Two of these walls, left and right, carry the floor of a small drawer case that hangs under a desk, so 4,000 are made a year. From the front edge, at the level of the floor's upper face: the 3 mm floor has slots 3.25 mm wide and 19.25, 37.25 and 37.25 mm long, centred 16.5, 48 and 124 mm back, and can be slid 3 mm rearwards into place; a 3 mm top panel lies with its underside 62 mm up and has 20 mm tabs centred 39.5, 86 and 132.5 mm back; a 3 mm back panel fills 169 to 172 mm and has 20 mm tabs centred 17 and 45 mm up. The desk is 68 mm up, 5 mm is free below the floor, and an open drawer presses the floor's front corner down with 100 N, which glue alone shouldn't have to hold.

A straight tab would leave the 100 N to the glue, so this wall hooks under the floor. Each of its three feet is as long as its slot less the play, and has a nose that reaches 3 mm forward once the floor is slid back. The nose is 3.5 mm deep at its weakest section, 1.75 mm from the tip: 100 N at the tip gives 100 × 1.75 / (3 × 3.5² / 6) ≈ 29 MPa, against 45 MPa for 3 mm high-density MDF. Chamfers of 3 mm lead the feet in.

The wall is 175 mm deep and rises the full 68 mm to the desk. That leaves 2.9 mm of board above the top's slots and behind the back's, so all are closed and the wall hangs on the top's tabs as well as on glue. Slots are 0.25 mm larger than their tabs. Laser cutting keeps their corners square. All cuts go straight through, so one outline serves left and right.

The part in OpenSCAD (millimetres):

```openscad
// Case side.

$fn = 96;

T = 3;
PLAY = 0.25;              // a slot is this much longer and wider than its tab
LIP = 3;                  // a wall runs on this far past the panel that it holds
CORNER_R = 1;             // exposed corners of the side panels
TAB = 20;
SIDE_TABS = 3;            // rows of tabs from front to back
SIDE_PITCH = 46.5;
DEPTH = 175;
HEIGHT = 71;
FOOT_SLOT = 37;           // two long slots in the base under each side
FOOT_PITCH = 76;
TOE_SLOT = 19;            // a third, near the front edge on which the open drawer bears
TOE_Y = 16.5;
NOSE = 3;                 // the sides hook under the base: reach, depth and corner chamfer
HOOK_DROP = 5;
HOOK_C = 3;
BACK_PITCH = 28;          // two tabs at each end of the back
WALL_H = HEIGHT - T;
INNER_D = DEPTH - LIP - T;
INNER_H = WALL_H - LIP - T;
ROW_Y = (INNER_D + T) / 2;            // middle of the tab rows along the case sides
BACK_Y = INNER_D + T / 2;
HOOK_SLOTS = [            // middle, length
    [TOE_Y, TOE_SLOT],
    [ROW_Y - FOOT_PITCH / 2, FOOT_SLOT],
    [ROW_Y + FOOT_PITCH / 2, FOOT_SLOT]
];
TRACK_Z = HOOK_DROP + T;  // from the tips of the feet up to the upper face of the base, which is at Y = 0
eps = 0.01;

// A tab that passes through a slot of this length; the base is then slid back, over its nose.
module hook(y, length) {
    back = -length / 2;
    front = length / 2 - NOSE;
    translate([y, 0])
        polygon([
            [back, eps],
            [back, -T - PLAY],
            [back - NOSE, -T - PLAY],
            [back - NOSE, -TRACK_Z + HOOK_C],
            [back - NOSE + HOOK_C, -TRACK_Z],
            [front - HOOK_C, -TRACK_Z],
            [front, -TRACK_Z + HOOK_C],
            [front, eps]
        ]);
}

module side() {
    hull() {
        square([DEPTH, WALL_H - CORNER_R]);
        for (x = [CORNER_R, DEPTH - CORNER_R])
            translate([x, WALL_H - CORNER_R])
                circle(r = CORNER_R);
    }
    for (s = HOOK_SLOTS)
        hook(s[0], s[1]);
}

module row_slots() {
    for (i = [0 : SIDE_TABS - 1])
        translate([ROW_Y + (i - (SIDE_TABS - 1) / 2) * SIDE_PITCH, INNER_H + T / 2])
            square([TAB + PLAY, T + PLAY], center = true);
}

module back_slots() {
    for (i = [-1, 1])
        translate([BACK_Y, INNER_H / 2 + i * BACK_PITCH / 2])
            square([T + PLAY, TAB + PLAY], center = true);
}

linear_extrude(height = T)
    difference() {
        side();
        row_slots();
        back_slots();
    }
```
